The lower half of a valve's switch box holds all the box's electrical parts. Datum: its mounting face, on the shaft's axis; all else lies above z = 0.

- Mounting: four M6 from below on a 50 mm circle, at 45°.
- Shaft: bush of 14 mm outside diameter at z = 2 to 18.
- Two stacked switches, 16 x 28 mm: seat at z = 16, M3 at (25.7, −11.1) and (15.4, 11.1).
- Terminal strip: seat at z = 20, M3 at (−30, ±28.5).
- Cable clip: seat at z = 21.7, M3 at (0, 24).
- Earth: M4 at (−49, 0), seat at z = 15.5.
- Cables: M20 x 1.5 at x = −47, z = 16, from both sides, sealing on faces at y = ±43.
- Cover: joint at z = 32, M5 at x = −62 and 40, y = ±35, with a 2 mm rubber gasket squeezed by about a fifth.
- IP65, 230 V inside.
- 5,000 a year.

So many seats at different heights, in a tight box that must also earth, call for a die casting: A380, parted at the cover joint, with one slide for each cable entry. Walls are 3 mm with 2° of draft. Threads are tapped afterwards and the bush's bore is reamed.

The floor has two levels. At the cable end its underside drops to z = 2, because an M20 entry at z = 16 needs a boss of about 13 mm radius, and the site's wires need room. Under the switches it rises to 11, so their posts stand only 2 mm above the inner floor. A hollow pedestal, about 43 mm square with a screw boss at each corner, carries the box down to its mounting face.

The gasket lies in a rebate 1.55 mm deep, so closing the cover squeezes it by 0.45 mm, 22%. The cover screws stand in ears outside the gasket and cannot leak inward. The outside is powder coated.

The part in build123d (millimetres):

```python
"""Box base."""

from math import radians, sqrt, tan
from build123d import *

G18, G14 = 9.73, 13.16
THREADS = {3: (0.5, 2.5), 4: (0.7, 3.3), 5: (0.8, 4.2), 6: (1, 5), G18: (0.907, 8.8), G14: (1.337, 11.8), 20: (1.5, 18.5)}
RUN_OUT = 2.5
BOX_REBATE = 1.55
F05_CIRCLE = 50


def corners(x, y):
    return [(x, y), (-x, y), (-x, -y), (x, -y)]


F05_HOLES = corners(F05_CIRCLE / sqrt(8), F05_CIRCLE / sqrt(8))
M6_DEPTH = 11
BASE_FACE = Plane((0, 0, 0), (1, 0, 0), (0, 0, -1))
SEAM_Z, RIM_H, WALL, DRAFT, SUMP_Z, FLOOR_Z = 32, 5.5, 3, 2, 2, 11
BOX_ENDS, BOX_CORNER_Y, BOX_Y = (-61, 41), 35, 44
EARS = [(x, y) for x in (-62, 40) for y in (-BOX_CORNER_Y, BOX_CORNER_Y)]
EAR_D = 10.5
EAR_THREAD = 11.5
ENTRY_D, ENTRY_THREAD = 20, 14  # M20 x 1.5 to EN 60423, tapped through
ENTRY_X, ENTRY_Y, ENTRY_Z, ENTRY_CORE = -47, 43, 16, [(16.4, -13.5), (17.8, 0)]
ENTRIES = [Plane((ENTRY_X, s * ENTRY_Y, ENTRY_Z), (-s, 0, 0), (0, s, 0)) for s in (-1, 1)]
BEARING_D, BEARING_L, BEARING_Z = 14, 16, (2, 40)
POST_Z = 16
POST_THREAD = 5.3
SWITCH_X = 20.5
SWITCH_HOLES = [(5.15, -11.1), (-5.15, 11.1)]
SWITCH_POSTS = [(SWITCH_X + x, y) for x, y in SWITCH_HOLES]
STRIP_X = -30
STRIP_Z = 20
STRIP_SPAN = 57
STRIP_POSTS = [(STRIP_X, s * STRIP_SPAN / 2) for s in (-1, 1)]
POLE_Z = 5
EARTH = (-49, 0)
EARTH_Z = 15.5
EARTH_THREAD = 8
LOOM_D = 5
LOOM_Y = 31
LOOM_Z = STRIP_Z + POLE_Z
STRAP_T = 0.8
STRAP_REACH = 7
LOOM_POST = Pos(0, LOOM_Y - STRAP_REACH, LOOM_Z - LOOM_D / 2 - STRAP_T)
WIRING_POSTS, WIRING_POST_D = [*[Pos(x, y, STRIP_Z) for x, y in STRIP_POSTS], LOOM_POST], 6.5
UP, DOWN = (Align.CENTER, Align.CENTER, Align.MIN), (Align.CENTER, Align.CENTER, Align.MAX)
CUT, KEEP = Mode.SUBTRACT, Mode.INTERSECT


def on(plane, points, lift=0):
    """Places on a face."""
    return [plane.location * Pos(u, v, lift) for u, v in points]


def bore(d, depth):
    Cylinder(d / 2, depth, align=DOWN, mode=CUT)


def tapped(d, depth):
    pitch, core = THREADS[d]
    bore(d, depth)
    bore(core, depth + RUN_OUT * pitch)


def boss(d, height, draft=DRAFT, mode=Mode.ADD):
    Cone(d / 2, d / 2 - height * tan(radians(draft)), height, align=UP, mode=mode)


def cored(d, depth, draft=3):
    Cone(d / 2 - depth * tan(radians(draft)), d / 2, depth, align=DOWN, mode=CUT)


def turned(outline, grooves=()):
    """A round piece along Z from (diameter, z) points, less grooves (root, start, width)."""
    with BuildPart() as p:
        with BuildSketch(Plane.XZ):
            Polygon((0, outline[0][1]), *[(d / 2, z) for d, z in outline], (0, outline[-1][1]), align=None)
            for root, z, width in grooves:
                with Locations((root / 2, z)):
                    Rectangle(root, width, align=Align.MIN, mode=CUT)
        revolve(axis=Axis.Z)
    return p.part


def rounded(points, radius):
    with BuildSketch() as s:
        Polygon(*points, align=None)
        fillet(s.vertices(), radius)
    return s.sketch


def box_plan(inset):
    left, right = BOX_ENDS
    with BuildSketch() as s:
        with BuildLine():
            for side in (-1, 1):
                ThreePointArc((left, side * BOX_CORNER_Y), ((left + right) / 2, side * BOX_Y), (right, side * BOX_CORNER_Y))
            for x in BOX_ENDS:
                Line((x, -BOX_CORNER_Y), (x, BOX_CORNER_Y))
        make_face()
        fillet(s.vertices().group_by(Axis.X)[0], 10)
        fillet(s.vertices().group_by(Axis.X)[-1], 25)
        if inset:
            offset(amount=-inset)
    return s.sketch


def box_tub(wall):
    """The base's outside, or with a wall its room: deep at the cable entries, shallow under the switches."""
    sump, floor, step = SUMP_Z + wall, FLOOR_Z + wall, ENTRY_X + 11 - wall / 3
    with BuildPart() as p:
        with BuildSketch(BASE_FACE.offset(-SEAM_Z)):
            add(box_plan(2 + wall))
        extrude(amount=SEAM_Z, taper=DRAFT)
        with BuildSketch(Plane.XZ):
            add(rounded([(-90, sump), (step, sump), (step + 12, floor), (90, floor), (90, 60), (-90, 60)], 9))
        extrude(amount=BOX_Y, both=True, mode=KEEP)
        under = p.faces().filter_by(lambda f: f.normal_at().Z < -0.5).edges()
        fillet([e for e in under if under.count(e) == 1], 5.5 - wall)
    return p.part


def box_ear(x, y, height):
    """A screw boss with a web toward the box."""
    with BuildPart() as p:
        with Locations((x, y)):
            boss(EAR_D, height, 1.5)
        with BuildSketch():
            SlotCenterPoint((0.93 * x, 0.9 * y), (x, y), 5)
        extrude(amount=height - 1, taper=1.5)
    return p.part


def base_casting():
    seam = BASE_FACE.offset(-SEAM_Z)
    with BuildPart() as posts:  # for the terminal strip, on the slope of the floor, and the loom's clip
        with Locations(WIRING_POSTS), Locations(BASE_FACE):
            boss(WIRING_POST_D, SEAM_Z, -DRAFT)
        add(box_tub(WALL / 2), mode=KEEP)
    with BuildPart() as p:
        with BuildSketch(BASE_FACE.offset(-FLOOR_Z - 1)):  # pedestal
            RectangleRounded(43, 43, 4)
        extrude(amount=FLOOR_Z + 1, taper=DRAFT)
        with BuildSketch():
            RectangleRounded(37, 37, 4)
        extrude(amount=FLOOR_Z + 1, taper=3, mode=CUT)
        with Locations(on(BASE_FACE, F05_HOLES, -FLOOR_Z - 1)):
            boss(12.5, FLOOR_Z + 1)
        add(box_tub(0))
        with BuildSketch(seam):
            add(box_plan(0))
        extrude(amount=RIM_H, taper=DRAFT)
        with Locations(seam):
            add([box_ear(x, y, 22 if x < 0 else 16) for x, y in EARS])
        with BuildSketch(*ENTRIES) as entry:
            Polygon((-13, -13.5), (13, -13.5), (14, SEAM_Z - ENTRY_Z), (-14, SEAM_Z - ENTRY_Z), align=None)
            fillet(entry.vertices().group_by(Axis.Y)[0], 13)
        extrude(amount=-16)
        add(box_tub(WALL), mode=CUT)
        with BuildSketch(seam):
            add(box_plan(1.5))
        extrude(amount=BOX_REBATE, mode=CUT)
        with Locations((0, 0, FLOOR_Z + 1)):  # shaft boss, and posts for the switches
            boss(BEARING_D + 7, BEARING_Z[0] + BEARING_L - FLOOR_Z - 1)
            with Locations(BASE_FACE):
                boss(BEARING_D + 7, FLOOR_Z + 1 - BEARING_Z[0])
            with Locations(F05_HOLES):
                boss(9, WALL + 1)
            with Locations(SWITCH_POSTS):
                boss(7, POST_Z - FLOOR_Z - 1)
                with Locations(BASE_FACE):
                    boss(9.5, 4)
        add(posts.part)
        with Locations((*EARTH, SUMP_Z + 1)):
            boss(10, EARTH_Z - SUMP_Z - 1)
        with Locations((*EARTH, EARTH_Z)):
            cored(3.1, 6)
        with Locations((0, 0, BEARING_Z[0] + BEARING_L)):
            cored(BEARING_D - 0.6, BEARING_L, 2.4)
        with Locations(on(BASE_FACE, F05_HOLES)):
            cored(4.7, M6_DEPTH)
        with Locations(on(Plane.XY, EARS, SEAM_Z)):
            cored(4, EAR_THREAD)
        with Locations(ENTRIES):
            add(turned(ENTRY_CORE), mode=CUT)
    return p.part


BASE_THREADS = [(on(BASE_FACE, F05_HOLES), 6, M6_DEPTH - 1), (on(Plane.XY, EARS, SEAM_Z), 5, EAR_THREAD), ([e.location for e in ENTRIES], ENTRY_D, ENTRY_THREAD),
                (on(Plane.XY, SWITCH_POSTS, POST_Z) + WIRING_POSTS, 3, POST_THREAD), ([Pos(*EARTH, EARTH_Z)], 4, EARTH_THREAD)]

with BuildPart() as p:
    add(base_casting())
    Hole(BEARING_D / 2)
    for places, d, depth in BASE_THREADS:
        with Locations(places):
            tapped(d, depth)

result = p.part
```
